The drone's flight controller measures vibration as if it were motion, so it rides on four rubber dampers. This part joins the two. One per machine, 2,000 a year.

Datum: centre of the controller, x forward.
- Controller: 72 × 50 mm, 90 g, standing on top; M3 threads in its underside at x ±30, y ±19, screwed from below.
- Dampers: 10 mm high, under the part, with M3 studs pointing up at x ±32, y ±38; a nut goes on each from above.
- A receiver's mast stands ahead, from x 45. Nothing else is near.

In a 5 g landing the controller weighs about 4.4 N. The place is under a cover but can get damp. The part must not flutter by itself.

The load is tiny; what matters is a flat, stiff link between two hole patterns. A laser-cut sheet does that without a tool, and 2,000 a year would hardly pay for a mould. I take 1.52 mm 5052-H32, anodised against damp.

The dampers stand wider than the controller, at y ±38 against its edge at ±25. Their nuts therefore stay within reach of a spanner when the controller is on, and the two can be screwed together on the bench first.

The plate is 78 × 90 mm, which leaves 7 mm from each damper's axis to the edge, and the corners follow with the same radius. It ends at x 39, 6 mm short of the mast. All eight holes are 3.4 mm, plain clearance for M3. A 40 × 28 mm window with rounded corners opens the middle, under the controller.

CAD program (CadQuery, mm):

```python
"""Avionics plate."""

import cadquery as cq

CLEAR = {3: 3.4, 4: 4.5, 5: 5.5, 6: 6.6}  # clearance holes
MOUNTS = [(x, y) for x in (22, 86) for y in (-38, 38)]  # dampers under the flight controller
PLATE_T = 1.52
PILOT_X = 54
PILOT_SCREWS = [(x, y) for x in (-30, 30) for y in (-19, 19)]

window = cq.Workplane("XY").rect(40, 28).extrude(PLATE_T).edges("|Z").fillet(5)

plate = (
    cq.Workplane("XY")
    .rect(MOUNTS[-1][0] - MOUNTS[0][0] + 14, 2 * MOUNTS[-1][1] + 14)
    .extrude(PLATE_T)
    .edges("|Z")
    .fillet(7)
    .cut(window)
    .faces(">Z")
    .workplane(origin=(0, 0, PLATE_T))
    .pushPoints([(x - PILOT_X, y) for x, y in MOUNTS] + PILOT_SCREWS)
    .hole(CLEAR[3])
)

result = plate
```
